A robot's forearm tube is made in two lengths, and this is the front one. The datum is the seam plane between them.

The rear length is S355 steel, 180 mm outside. It ends in a 140 mm spigot that enters yours by 25 mm, behind a face bevelled at 30° for a full-penetration weld. The wrist housing bolts on at 596.5 mm: a 150 mm bore, 6 deep, twelve M12 threads on a 198 mm circle, and an 8 mm pin on that circle. Four cables run inside, held near the wrist by a grommet 138 mm across. Customers also want M6 threads for clipping on their own lines.

Bending is 4,800 N m at the seam when standing and up to 10,500 N m when the arm starts or stops, and falls toward the wrist; the drive twists the tube with up to 3,300 N m. 300 a year.

It has to weld to S355, and it goes from a thick end through a long thin tube to a wide flange. From bar or heavy tube most of the steel would be cut away, so I cast it in steel and turn both ends.

The first 23 mm keep the 180 mm outside, with a socket for the spigot and a matching bevel of 31°. Then the outside blends to 168 mm and the wall to 11 mm. There, even the full seam moment at start and stop gives only 10,500 N m / 200,000 mm³ = 53 MPa.

The flange is 226 mm across and 22 mm thick, with a 5 mm spigot for the wrist's bore. It is finish-milled after welding, which would otherwise pull it out of true with the rear length. Behind it the bore narrows to 136 mm, so the grommet is gripped. A small cast pad and the flange's rim carry two M6 threads each. Those in the rim point at the tube's axis, midway between wrist screws, with 8 mm of full thread. Drilled parallel to each other, 62 mm off the middle and 8 mm deep from 3 mm outside the rim, they would stand 33° off square to it, so a clip couldn't lie flat, and their short side would have only 3 mm of thread.

CAD program (build123d, mm):

```python
"""Tube extension."""

import math
from typing import NamedTuple
from build123d import *

WAYS = {"+x": (1, 0, 0), "-x": (-1, 0, 0), "+y": (0, 1, 0), "-y": (0, -1, 0), "+z": (0, 0, 1), "-z": (0, 0, -1)}
PITCH = {3: 0.5, 4: 0.7, 5: 0.8, 6: 1, 8: 1.25, 10: 1.5, 12: 1.75, 16: 2}
CLEARANCE = {3: 3.4, 4: 4.5, 5: 5.5, 6: 6.6, 8: 9, 10: 11, 12: 13.5, 16: 17.5}


def polar(r, angle, centre=(0, 0)):
    return centre[0] + r * math.cos(math.radians(angle)), centre[1] + r * math.sin(math.radians(angle))


def ring(r, count, start=0, centre=(0, 0)):
    return [polar(r, start + 360 * k / count, centre) for k in range(count)]


def point(axis, level, spot=(0, 0)):
    """A spot is (y, z) across x, (x, z) across y and (x, y) across z."""
    u, v = spot
    return {"x": (level, u, v), "y": (u, level, v), "z": (u, v, level)}[axis[-1]]


def sign(side):
    return 1 if side[0] == "+" else -1


def spigot(bore, play=0):
    """The radius of a turned spigot that centres in an H7 bore."""
    return (bore - (play or PILOT_PLAY)) / 2


class Seat(NamedTuple):
    """A round machined face or bore, open toward side; lead is the chamfer at its mouth, island the diameter of a stud that stays in its middle."""
    side: str
    floor: float
    spot: tuple
    d: float
    deep: float
    lead: float = 0
    island: float = 0


class Flat(NamedTuple):
    """A milled face between two corners, open toward side."""
    side: str
    floor: float
    low: tuple
    high: tuple
    deep: float = 6


class Keyway(NamedTuple):
    """A DIN 6885 keyway in the +x side of a shaft, from z = start to end."""
    floor: float
    wide: float
    start: float
    end: float


class Drill(NamedTuple):
    """A hole that is drilled, tapped (deep is the thread's length) or reamed."""
    at: tuple
    out: tuple
    d: float
    deep: float
    kind: str = "drill"
    through: bool = False
    fine: float = 0

    @property
    def pitch(self):
        return self.fine or PITCH[self.d]

    @property
    def core(self):
        return {"drill": self.d, "ream": self.d - 0.2}.get(self.kind) or round(self.d - self.pitch + 0.01, 1)

    @property
    def drilled(self):
        return self.deep + (0 if self.through or self.kind == "drill" else 2 if self.kind == "ream" else 2 * self.pitch)


def drills(side, level, spots, d, deep, kind="drill", through=False, fine=0):
    return [Drill(point(side, level, spot), WAYS[side], d, deep, kind, through, fine) for spot in spots]


class Screws(NamedTuple):
    """A set of socket screws: their heads bear at level, on that side of a grip of plates."""
    d: int
    length: float
    grip: float
    side: str
    level: float
    spots: list

    def clear(self, above=0):
        return drills(self.side, self.level + sign(self.side) * above, self.spots, CLEARANCE[self.d], self.grip + above, through=True)

    def tapped(self, through=0):
        deep = through or self.length - self.grip + 2 * PITCH[self.d]
        return drills(self.side, self.level - sign(self.side) * self.grip, self.spots, self.d, deep, "tap", bool(through))

    def seats(self, d, deep):
        return [Seat(self.side, self.level, spot, d, deep) for spot in self.spots]


FOREARM = 1592.5  # axis 3 forward to the wrist centre
STOCK = 3  # on every machined face of a casting
PILOT_PLAY = 0.04  # off the diameter of a turned spigot, whose bore is finished to an H7 gauge
DOWEL = (8, 24)
TOOLING, TOOLING_HEAD, TOOLING_SUNK = 7, 18, 6  # holes by which castings are screwed down for milling
TUBE_ROOT_R = 90
TUBE_BLEND = (507, 528, 45)
TUBE_MOUTH = (126, 330)  # the rear length's bore toward the seam: diameter, and start ahead of axis 3
TUBE_SEAM = 478
WELD_ANGLE = 30
TUBE_SPIGOT = (140, 25)
WELD_BEVEL = (TUBE_ROOT_R - TUBE_SPIGOT[0] / 2) * math.tan(math.radians(WELD_ANGLE))
WRIST_FACE, WRIST_PILOT, TUBE_FLANGE = -518, 150, 22
TUBE_END = FOREARM + WRIST_FACE - TUBE_SEAM
TUBE_R, TUBE_WALL, FLANGE_R = 84, 11, 113
WRIST_SCREWS = Screws(12, 40, TUBE_FLANGE, "-x", WRIST_FACE - TUBE_FLANGE, ring(99, 12, 15))
WRIST_DOWEL = polar(99, 90)
TUBE_PAD, TUBE_PAD_HOLES, FLANGE_PAD_HOLES = (84, 44, 32), (77, 93), (150, 210)  # the last are angles round the rim, midway between wrist screws
CUT = Mode.SUBTRACT


def outline(corners):
    """A closed sketch through corners (u, v) or (u, v, radius)."""
    spots, ends = [Vector(c[0], c[1]) for c in corners], []
    for k, corner in enumerate(corners):
        back, ahead = (spots[k - 1] - spots[k]).normalized(), (spots[(k + 1) % len(spots)] - spots[k]).normalized()
        leg = corner[2] / math.tan(math.radians(back.get_angle(ahead)) / 2) if len(corner) > 2 else 0
        ends.append((spots[k] + back * leg, -back, spots[k] + ahead * leg))
    return joined(ends)


def belt(circles, inset=0):
    """A sketch drawn anticlockwise round circles (u, v, r), as a belt runs; a negative radius bends it inward."""
    spans = []
    for (u0, v0, r0), (u1, v1, r1) in zip(circles, circles[1:] + circles[:1]):
        turn = math.degrees(math.atan2(v1 - v0, u1 - u0) + math.asin((r0 - r1) / math.hypot(u1 - u0, v1 - v0))) - 90
        spans.append((Vector(polar(r0 - inset, turn, (u0, v0))), Vector(polar(r1 - inset, turn, (u1, v1)))))
    return joined([(before[1], before[1] - before[0], after[0]) for before, after in zip(spans[-1:] + spans, spans)])


def joined(bends):
    """A face from bends (start, direction, end) and the straights between them."""
    edges = []
    for (start, way, end), (following, _, _) in zip(bends, bends[1:] + bends[:1]):
        if (end - start).length > 1e-6:
            edges.append(Edge.make_tangent_arc(start, way, end))
        edges.append(Edge.make_line(end, following))
    return Face(Wire(edges))


def oblong(low, high, r=0):
    corners = [(low[0], low[1]), (high[0], low[1]), (high[0], high[1]), (low[0], high[1])]
    return outline([(*c, r) for c in corners] if r else corners)


def slot(a, b, r):
    return belt([(*a, r), (*b, r)])


def chamfered(profile):
    """The points of a turned profile whose corners are (r, z) or (r, z, chamfer)."""
    points = []
    for k, corner in enumerate(profile):
        if len(corner) == 2:
            points.append(corner)
            continue
        for other in (profile[k - 1], profile[(k + 1) % len(profile)]):
            share = corner[2] / math.dist(corner[:2], other[:2])
            points.append(tuple(c + (o - c) * share for c, o in zip(corner[:2], other[:2])))
    return points


def across(axis, level):
    """The sketch plane across an axis."""
    return {"x": Plane.YZ.offset(level), "y": Plane.XZ.offset(-level), "z": Plane.XY.offset(level)}[axis[-1]]


def facing(at, out):
    """The plane at a point whose z points out."""
    out = Vector(out).normalized()
    return Plane(Vector(at), x_dir=Vector(0, 1, 0) if abs(out.X) > 1e-6 else Vector(1, 0, 0), z_dir=out)


def blend(axis, levels, mode=Mode.ADD, ruled=True):
    """A loft through sketches, each given as (level, sketch)."""
    loft([across(axis, level) * sketch for level, sketch in levels], ruled=ruled, mode=mode)


def spin(profile, axis="z", spot=(0, 0), mode=Mode.ADD):
    """A revolve of corners (r, level) or (r, level, radius)."""
    origin, way = point(axis, 0, spot), Vector(WAYS["+" + axis])
    radial = Vector(0, 0, -1) if axis != "z" else Vector(1, 0, 0)
    revolve(Plane(origin, x_dir=radial, z_dir=radial.cross(way)) * outline(profile), Axis(origin, way), mode=mode)


def tool(cut):
    """The room that a seat, flat, keyway or hole takes out."""
    if isinstance(cut, Flat):
        return Solid.extrude(across(cut.side, cut.floor) * oblong(cut.low, cut.high), Vector(WAYS[cut.side]) * cut.deep)
    if isinstance(cut, Keyway):
        return Solid.extrude(across("x", cut.floor) * slot((0, cut.start + cut.wide / 2), (0, cut.end - cut.wide / 2), cut.wide / 2), (cut.wide, 0, 0))
    r = cut.d / 2
    if isinstance(cut, Seat):
        place = facing(point(cut.side, cut.floor, cut.spot), WAYS[cut.side])
        profile = [(0, 0), (r, 0), (r, cut.deep - cut.lead), *([(r + cut.lead, cut.deep)] if cut.lead else []), (0, cut.deep)]
        if stud := cut.island / 2:
            profile = [(stud, 0), (r, 0), (r, cut.deep), *([(stud - cut.lead, cut.deep)] if cut.lead else []), (stud, cut.deep - cut.lead)]
    else:
        place, core = facing(cut.at, cut.out), cut.core / 2
        step = [(core, -cut.deep), (core, -cut.drilled)] if cut.drilled > cut.deep else []
        profile = [(0, 0), (r, 0), (r, -cut.deep), *step, (0, -cut.drilled - (0 if cut.through else core * math.tan(math.radians(31))))]
    return place.location * Solid.revolve(Plane.XZ * outline(profile), 360, Axis.Z)


def machine(cuts):
    """Seats and faces first, then the holes."""
    for holes in (False, True):
        if tools := [tool(cut) for cut in cuts if isinstance(cut, Drill) == holes]:
            add(tools, mode=CUT)


def dowel_hole(side, level, spot):
    return drills(side, level, [spot], DOWEL[0], DOWEL[1] / 2 + 1, "ream")


def tooling_holes(side, level, spots, deep):
    """Through holes in a face that is milled, sunk so that the cutter passes over the clamping screws."""
    cast = level + sign(side) * STOCK
    return drills(side, cast, spots, TOOLING_HEAD, STOCK + TOOLING_SUNK) + drills(side, cast, spots, TOOLING, deep + STOCK, through=True)


def extension_profile(stock):
    """From the socket's floor, out along the seam's bevel and the blend to the flange, and back along the bore."""
    socket, flange, bore, collar = TUBE_SPIGOT[0] / 2 - stock, TUBE_END - TUBE_FLANGE - stock, TUBE_R - TUBE_WALL - 1, TUBE_END - TUBE_FLANGE - 7
    floor, lip, bends = TUBE_SPIGOT[1], TUBE_MOUTH[0] / 2 + 2, [(TUBE_ROOT_R, TUBE_BLEND[0] - TUBE_SEAM), (TUBE_R, TUBE_BLEND[1] - TUBE_SEAM)]
    pilot = [(bore - 4, TUBE_END + 5 + stock), (spigot(WRIST_PILOT) + stock, TUBE_END + 5 + stock, 1), (spigot(WRIST_PILOT) + stock, TUBE_END + stock)]
    corners = chamfered([(lip, floor - stock), (socket, floor - stock), (socket, -stock), (TUBE_SPIGOT[0] / 2 + 1, -stock), (TUBE_ROOT_R, WELD_BEVEL - stock), *bends, (TUBE_R, collar - 8), (TUBE_R + 3, collar), (TUBE_R + 3, flange),
                         (FLANGE_R + stock, flange), (FLANGE_R + stock, TUBE_END + stock, 1), *pilot[::-1], (bore - 4, collar), (bore + 1, collar - 30), (bore + 1, floor + 30), (lip, floor + 5)])
    return [(*corner, TUBE_BLEND[2]) if corner in bends else corner for corner in corners]


def extension(stock):
    along, long, wide = TUBE_PAD
    with BuildPart() as piece:
        spin(extension_profile(stock))
        blend("x", [(-TUBE_R + 5, slot((0, along - (long - wide) / 2), (0, along + (long - wide) / 2), wide / 2 + 2)), (-TUBE_R - 4, slot((0, along - (long - wide) / 2), (0, along + (long - wide) / 2), wide / 2))])
    return piece.part


EXTENSION_CUTS = [*tooling_holes("+z", TUBE_END, WRIST_SCREWS.spots[::2], TUBE_FLANGE), *drills("+z", TUBE_END, WRIST_SCREWS.spots, CLEARANCE[12], TUBE_FLANGE, through=True),
                  *dowel_hole("+z", TUBE_END, WRIST_DOWEL), *drills("-x", -TUBE_R - 4, [(0, z) for z in TUBE_PAD_HOLES], 6, 8, "tap"),
                  *[Drill((*polar(FLANGE_R + 1, angle), TUBE_END - TUBE_FLANGE + 11), (*polar(1, angle), 0), 6, 9, "tap") for angle in FLANGE_PAD_HOLES]]  # from 1 outside the rim, for 8 of full thread
casting = extension(0)
cuts = EXTENSION_CUTS

with BuildPart() as piece:
    add(casting)
    machine(cuts)

result = piece.part
```
